Design the central body of a small steering servo, 200,000 a year, at up to 60 °C in damp air. Sizes are in mm from the footprint's centre on the servo's floor, x toward the motor end; all axes are vertical at y = 0.

It carries a motor (12 across, 10 over flats, boss 4.0 x 0.7) at x = 6.3 and a potentiometer (9.6 across, 9.0 over flats, boss 3.0 x 0.6, shaft 1.5) at x = -7.1, both with top faces at z = 17.0. It holds a 1.2 pin at x = 0.1 from z = 17.45 and a 1.0 pin at x = 6.7 from z = 19.65, whose gears sit at z = 19.65 and 20.85. The motor's 2.6 pinion reaches z = 19.05; a 10.6 gear turns round the first pin from z = 18.05, and a 10.9 gear round the second from z = 20.4. Below their seats these gears are hollow, 3.0 and 5.4 across. The output gear stands at z = 21.6 on the potentiometer's shaft, pushing sideways with up to 30 N.

Covers meet it at z = 6.6 and 19.6, with 1.4 screws on 24.6 x 9.9. The upper cover is 26.1 x 11.4 inside at the seam. A flat lead of three 1.1 cores leaves at the -x end, z = 6.75. Its control board, 12.6 x 11.0 x 0.8 with a 2.4 square notch in both -x corners for the screws, lies under the potentiometer, centred at x = -6.6, from z = 7.3. The pocket allows 28.2 x 13.5.

This piece sets every gear centre, so it is injection moulded in PBT with 30% glass, which shrinks little and hardly swells in damp air. A 0.9 mm deck separates motor and potentiometer from the gears.

The 1.0 mm pin stands only 0.4 mm from the motor's axis, so it can't reach the deck. A hood carries it over the pinion; its 3.0 mm bore leaves 0.2 mm round the teeth and is open toward the gear that they drive. The other pin sits 2.2 mm deep in a boss that also seats its gear.

The output's side load goes into a 3.4 mm column, braced by three gussets. The column guides the shaft in a 1.53 mm bore.

Ribs key both bought units by their flats, and four crush beads take up the potentiometer's play. Lips with eight more beads centre the upper cover. They stop where the gears need the room. The lead's notch is 0.9 mm high across the seam, so it pinches the cores. Walls have 0.5 degrees of draft.

CAD program (build123d, mm):

```python
"""Middle case."""

import math
from collections import namedtuple
from build123d import *

CASE_L, CASE_W, CASE_R = 28.2, 13.5, 0.75
SEAM_STEP = 0.05  # both covers stand back from the middle case's mouth
WALL = 1.0
DRAFT = 0.5
LEAD_IN, RIM_LEAD_IN = 0.2, 0.3
ROOM_BLEND, FLOOR_BLEND = 0.3, 0.25  # inside corners
Z_LOWER_SEAM, Z_UPPER_SEAM = 6.6, 19.6
LUG_H = 0.7
SCREW_INSET = 1.8
SCREW_CLEAR_D = 1.6
POST_R, LOWER_POST_R = 1.45, 1.55  # in the gear room, and below the deck
Stage = namedtuple("Stage", "module angle pinion wheel centres shift pinion_d wheel_d backlash clearance")
STAGE_1 = Stage(0.2, 20, 10, 52, 6.2, 0.55, 2.6, 10.6, 0.08, 0.12)
STAGE_2 = Stage(0.25, 20, 10, 43, 6.6, 0.6, 3.25, 10.9, 0.07, 0.1)
STAGE_4 = Stage(0.4, 20, 10, 25, 7.2, 0.05, 4.98, 10.9, 0.07, 0.1)
X_OUTPUT = -7.1
X_MIDDLE = X_OUTPUT + STAGE_4.centres
X_FAR = X_MIDDLE + STAGE_2.centres
X_MOTOR = X_MIDDLE + STAGE_1.centres
RUN_PLAY = 0.03  # gears on their pins, and the potentiometer's shaft in its column
PIN_PRESS = 0.012
PILOT_PLAY = 0.02
SLIP_PLAY = 0.1
BEAD_R, BEAD_CRUSH = 0.25, 0.04  # crush beads, and how far their mate flattens each
Z_DECK, DECK_T = 17.9, 0.9
LIP_H, LIP_T, LIP_PLAY = 1.2, 1.0, 0.08
LIP_GAP_FROM, LIP_GAP_TO = -3.5, 11.3  # the lips leave room for the gears
END_BEAD_Y, SIDE_BEAD_XS = 2.7, (-9.5, -4.5)
RIB_T = 1.1
COLUMN_D, Z_COLUMN, COLUMN_BEARING_L = 3.4, 21.6, 2.0
GUSSET_H = 2.8
SEAT_D = 2.6
HOOD_D, HOOD_BORE = 5.0, 3.0
GEAR_GAP, FACE_GAP, END_FLOAT = 0.2, 0.15, 0.15
GRIP_H, POT_RIB_DX, POT_BEAD_DX, MOTOR_RIB_DX = 3.0, 1.5, 1.3, 2.2
LEDGE_W, BULKHEAD_X, BULKHEAD_H = 9.8, -0.8, 5.5
LONG_PIN_D = 1.2
SHORT_PIN_D = 1.0
LONG_SOCKET = 2.2
SHORT_SOCKET = 1.2
SOCKET_FLOOR = 0.45
FACE_1 = 0.9
PINION_L = 1.25
PINION_PROUD = 0.1
MOTOR_FLATS = 10
MOTOR_BOSS_D = 4
MOTOR_BOSS_H = 0.7
UNIT_FLOAT = 0.1
POT_FLATS = 9.0
POT_BOSS_D = 3.0
POT_BOSS_H = 0.6
POT_SHAFT_D = 1.5
BOARD_T = 0.8
CORE_D = 1.1
NOTCH_W, NOTCH_H = 3.5, 0.9  # it pinches the cores, as strain relief
Z_UNDER_DECK = Z_DECK - DECK_T
Z_GEAR_1 = Z_DECK + FACE_GAP
Z_PINION = Z_GEAR_1 + FACE_1 + PINION_PROUD - PINION_L
Z_HOOD_CEILING = Z_PINION + PINION_L + END_FLOAT
Z_LONG_PIN, Z_SHORT_PIN = Z_UNDER_DECK + SOCKET_FLOOR, Z_HOOD_CEILING + SOCKET_FLOOR
Z_SEAT, Z_HOOD = Z_LONG_PIN + LONG_SOCKET, Z_SHORT_PIN + SHORT_SOCKET
Z_WAIST = (Z_LOWER_SEAM + Z_UPPER_SEAM) / 2
Z_BOARD = Z_LOWER_SEAM + LUG_H
Z_LEAD = Z_BOARD - CORE_D / 2
SCREW_DX, SCREW_DY = CASE_L - 2 * SCREW_INSET, CASE_W - 2 * SCREW_INSET
UP = (Align.CENTER, Align.CENTER, Align.MIN)
DOWN = (Align.CENTER, Align.CENTER, Align.MAX)


def level(z):
    return Plane.XY.offset(z)


def underside(x, y, z):
    """A place on a face that looks down."""
    return Location((x, y, z), (180, 0, 0))


def lean(height):
    return height * math.tan(math.radians(DRAFT))


def polar(radius, degrees):
    return (radius * math.cos(math.radians(degrees)), radius * math.sin(math.radians(degrees)))


def edges_at(part, z):
    return part.edges().filter_by(lambda e: abs(e.bounding_box().min.Z - z) < 1e-3 and abs(e.bounding_box().max.Z - z) < 1e-3)


def case_plan(inset):
    """The case's outline, drawn in from the middle case's mouth."""
    with BuildSketch() as plan:
        RectangleRounded(CASE_L - 2 * inset, CASE_W - 2 * inset, CASE_R - inset)
    return plan.sketch


def corner_cut_plan(inset, corner, corner_r, blend):
    """The case's rectangle drawn in by inset, less a rounded square in each corner."""
    with BuildSketch() as plan:
        Rectangle(CASE_L - 2 * inset, CASE_W - 2 * inset)
        with GridLocations(CASE_L, CASE_W, 2, 2):
            RectangleRounded(2 * corner, 2 * corner, corner_r, mode=Mode.SUBTRACT)
        if blend:
            on_wall = lambda v: abs(v.X) > CASE_L / 2 - inset - 1e-3 or abs(v.Y) > CASE_W / 2 - inset - 1e-3
            fillet(plan.vertices().filter_by(on_wall), blend)
    return plan.sketch


def room_plan(wall, post_r, blend=ROOM_BLEND):
    """The room inside the walls, with a screw post in each corner."""
    return corner_cut_plan(wall, SCREW_INSET + post_r, post_r, blend)


def room(wall, post_r, z_mouth, z_end):
    """The drafted room of a case moulding, from its mouth inward."""
    with BuildPart() as hollow:
        for z, inset in ((z_mouth, 0), (z_end, lean(abs(z_end - z_mouth)))):
            with BuildSketch(level(z)):
                add(room_plan(wall + inset, post_r + inset))
        loft(ruled=True)
    return hollow.part


def mouth(wall, post_r, z):
    """The lead-in of a room that opens downward; it is narrower round the screw posts."""
    with BuildPart() as lead_in:
        with BuildSketch(level(z)):
            add(room_plan(wall - RIM_LEAD_IN, post_r - LEAD_IN))
        with BuildSketch(level(z + RIM_LEAD_IN + LEAD_IN / 2)):
            add(room_plan(wall + LEAD_IN / 2, post_r + LEAD_IN / 2))
        loft(ruled=True)
    return lead_in.part


def screw_pins(z_mouth, z_waist):
    """The four tapered clearance holes, from their mouths to where they are narrowest."""
    with BuildPart() as pins:
        with Locations(Location((0, 0, z_waist), (0 if z_mouth > z_waist else 180, 0, 0))):
            with GridLocations(SCREW_DX, SCREW_DY, 2, 2):
                depth = abs(z_mouth - z_waist)
                Cone(SCREW_CLEAR_D / 2, SCREW_CLEAR_D / 2 + lean(depth), depth, align=UP)
    return pins.part


def lead_notch():
    """The slot across the lower seam in which the flat lead is gripped."""
    with BuildPart() as notch:
        with Locations((-CASE_L / 2, 0, Z_LEAD)):
            Box(4 * WALL, NOTCH_W, NOTCH_H)
    return notch.part


def bead(height):
    """A crush bead standing on z = 0, its crest at x = 0 and its body behind that; the upper end leads its mate in."""
    with BuildPart() as rib:
        with Locations((-BEAD_R, 0, 0)):
            Cylinder(BEAD_R, height - RIM_LEAD_IN, align=UP)
        with Locations((-BEAD_R, 0, height)):
            Cone(BEAD_R, BEAD_R / 3, RIM_LEAD_IN, align=DOWN)
    return rib.part


z_ledge, z_bulkhead = Z_BOARD + BOARD_T + FACE_GAP, Z_UNDER_DECK - BULKHEAD_H
inner_w = CASE_W - WALL
with BuildPart() as case:
    with BuildSketch(level(Z_LOWER_SEAM)):
        add(case_plan(0))
    extrude(amount=Z_UPPER_SEAM - Z_LOWER_SEAM, taper=DRAFT)

    # Room for motor, potentiometer and board; well for the first gear
    add(room(WALL, LOWER_POST_R, Z_LOWER_SEAM, Z_UNDER_DECK), mode=Mode.SUBTRACT)
    fillet(edges_at(case, Z_UNDER_DECK), FLOOR_BLEND)
    add(mouth(WALL, LOWER_POST_R, Z_LOWER_SEAM), mode=Mode.SUBTRACT)
    with BuildSketch(level(Z_DECK)):
        add(room_plan(WALL + 3 * SEAM_STEP, POST_R + 2 * SEAM_STEP))
    extrude(amount=Z_UPPER_SEAM - Z_DECK, mode=Mode.SUBTRACT)

    # Lips that locate the gear cover
    with BuildPart() as lips:
        with BuildSketch(level(Z_DECK)):
            add(room_plan(SEAM_STEP + WALL + LIP_PLAY, POST_R + LIP_PLAY))
        extrude(amount=Z_UPPER_SEAM + LIP_H - Z_DECK)
        chamfer(edges_at(lips, Z_UPPER_SEAM + LIP_H), LEAD_IN)
        with BuildSketch(level(Z_DECK)):
            add(room_plan(SEAM_STEP + WALL + LIP_PLAY + LIP_T, POST_R + LIP_PLAY + LIP_T, blend=0))
            with Locations((LIP_GAP_FROM, 0)):
                Rectangle(LIP_GAP_TO - LIP_GAP_FROM, CASE_W, align=(Align.MIN, Align.CENTER))
            with Locations((X_FAR, 0)):
                Circle(STAGE_2.wheel_d / 2 + GEAR_GAP)
        extrude(amount=Z_UPPER_SEAM + LIP_H - Z_DECK, mode=Mode.SUBTRACT)

    # Crush beads on the lips centre the gear cover, and hold it on until the screws are in
    x_bead, y_bead = (size / 2 - SEAM_STEP - WALL + BEAD_CRUSH for size in (CASE_L, CASE_W))
    places = [Location((end * x_bead, side * END_BEAD_Y, Z_DECK), 90 - end * 90) for end in (-1, 1) for side in (-1, 1)]
    places += [Location((x, side * y_bead, Z_DECK), side * 90) for x in SIDE_BEAD_XS for side in (-1, 1)]
    with Locations(*places):
        add(bead(Z_UPPER_SEAM + LIP_H - LEAD_IN - Z_DECK))

    # Output column with three gussets
    with BuildSketch(level(Z_DECK)):
        with Locations((X_OUTPUT, 0)):
            Circle(COLUMN_D / 2)
    extrude(amount=Z_COLUMN - Z_DECK, taper=DRAFT)
    reach = CASE_W / 2 - WALL - LIP_T / 2
    for angle, length in ((90, reach), (180, CASE_L / 2 + X_OUTPUT - WALL - LIP_T / 2), (270, reach)):
        with BuildSketch(Plane((X_OUTPUT, 0, Z_DECK), x_dir=(*polar(1, angle), 0), z_dir=(*polar(1, angle - 90), 0))):
            Polygon((0, 0), (length, 0), (length, LIP_H), (COLUMN_D / 2, GUSSET_H), (0, GUSSET_H), align=None)
        extrude(amount=RIB_T / 2, both=True)

    # Boss of the long pin, on which the first gear sits; hood over the motor pinion, which carries the far pin
    with Locations((X_MIDDLE, 0, Z_DECK)):
        Cylinder(SEAT_D / 2, Z_SEAT - Z_DECK, align=UP)
    with BuildSketch(level(Z_DECK)):
        with Locations((X_FAR, 0)):
            Circle(HOOD_D / 2)
        with Locations((X_MIDDLE, 0)):
            Circle(STAGE_1.wheel_d / 2 + GEAR_GAP, mode=Mode.SUBTRACT)
    extrude(amount=Z_HOOD - END_FLOAT - Z_DECK, taper=DRAFT)
    with Locations((X_FAR, 0, Z_HOOD)):
        Cylinder(SHORT_PIN_D, END_FLOAT, align=DOWN)

    # Bulkhead, and ribs that key motor and potentiometer by their flats; the potentiometer's end as stops over the board
    with BuildSketch(Plane.XZ):
        half = RIB_T / 2 + lean(BULKHEAD_H)
        Polygon((BULKHEAD_X - RIB_T / 2, z_bulkhead), (BULKHEAD_X + RIB_T / 2, z_bulkhead), (BULKHEAD_X + half, Z_UNDER_DECK), (BULKHEAD_X - half, Z_UNDER_DECK), align=None)
    extrude(amount=inner_w / 2, both=True)
    for x, spread, grip, tip in ((X_OUTPUT, POT_RIB_DX, POT_FLATS + SLIP_PLAY, LEDGE_W), (X_MOTOR, MOTOR_RIB_DX, MOTOR_FLATS + SLIP_PLAY, MOTOR_FLATS + 4 * LEAD_IN)):
        for dx in (-spread, spread):
            with BuildPart() as rib:
                with BuildSketch(level(Z_UNDER_DECK)):
                    with Locations((x + dx, 0)):
                        Rectangle(RIB_T + 2 * lean(Z_UNDER_DECK - z_ledge), inner_w)
                with BuildSketch(level(z_ledge)):
                    with Locations((x + dx, 0)):
                        Rectangle(RIB_T, inner_w)
                loft()
                with BuildSketch(Plane.YZ):
                    side = [(tip / 2, z_ledge), (grip / 2 + LEAD_IN, Z_UNDER_DECK - GRIP_H - 4 * LEAD_IN), (grip / 2, Z_UNDER_DECK - GRIP_H), (grip / 2, Z_UNDER_DECK)]
                    Polygon(*side, *[(-y, z) for y, z in reversed(side)], align=None)
                extrude(amount=CASE_L, both=True, mode=Mode.SUBTRACT)

    # Crush beads that bite on the ends of the potentiometer's flats
    with Locations(*[underside(X_OUTPUT + dx, side * (POT_FLATS / 2 - BEAD_CRUSH), Z_UNDER_DECK) * Rotation(0, 0, side * 90) for dx in (-POT_BEAD_DX, POT_BEAD_DX) for side in (-1, 1)]):
        add(bead(GRIP_H))

    # Notch for the lead, pilots and passages through the deck, the output's lower bearing, pin sockets, screw holes
    add(lead_notch(), mode=Mode.SUBTRACT)
    for x, pilot, height, passage, z_end in ((X_MOTOR, MOTOR_BOSS_D + PILOT_PLAY, MOTOR_BOSS_H, HOOD_BORE, Z_HOOD_CEILING),
                                             (X_OUTPUT, POT_BOSS_D + SLIP_PLAY, POT_BOSS_H, POT_SHAFT_D + LEAD_IN, Z_COLUMN - COLUMN_BEARING_L)):
        with Locations(underside(x, 0, Z_UNDER_DECK)):
            CounterSinkHole(pilot / 2, pilot / 2 + LEAD_IN, height + UNIT_FLOAT / 2, 90)
            Cylinder(passage / 2, z_end - Z_UNDER_DECK, align=DOWN, mode=Mode.SUBTRACT)
    with BuildSketch(level(Z_DECK)):  # the motor's pilot opens into the first gear's well
        with Locations((X_MOTOR, 0)):
            Circle((MOTOR_BOSS_D + PILOT_PLAY) / 2)
        with Locations((X_MIDDLE, 0)):
            Circle(STAGE_1.wheel_d / 2 + GEAR_GAP, mode=Mode.INTERSECT)
    extrude(amount=-DECK_T, mode=Mode.SUBTRACT)
    with Locations(underside(X_OUTPUT, 0, Z_COLUMN - COLUMN_BEARING_L)):
        CounterSinkHole((POT_SHAFT_D + RUN_PLAY) / 2, (POT_SHAFT_D + LEAD_IN) / 2, COLUMN_BEARING_L, 60)
    for x, z, diameter, depth in ((X_MIDDLE, Z_SEAT, LONG_PIN_D, LONG_SOCKET), (X_FAR, Z_HOOD, SHORT_PIN_D, SHORT_SOCKET)):
        with Locations((x, 0, z)):
            CounterSinkHole((diameter - PIN_PRESS) / 2, (diameter + LEAD_IN) / 2, depth, 90)
    for z_mouth in (Z_LOWER_SEAM, Z_UPPER_SEAM):
        add(screw_pins(z_mouth, Z_WAIST), mode=Mode.SUBTRACT)

result = case.part
```
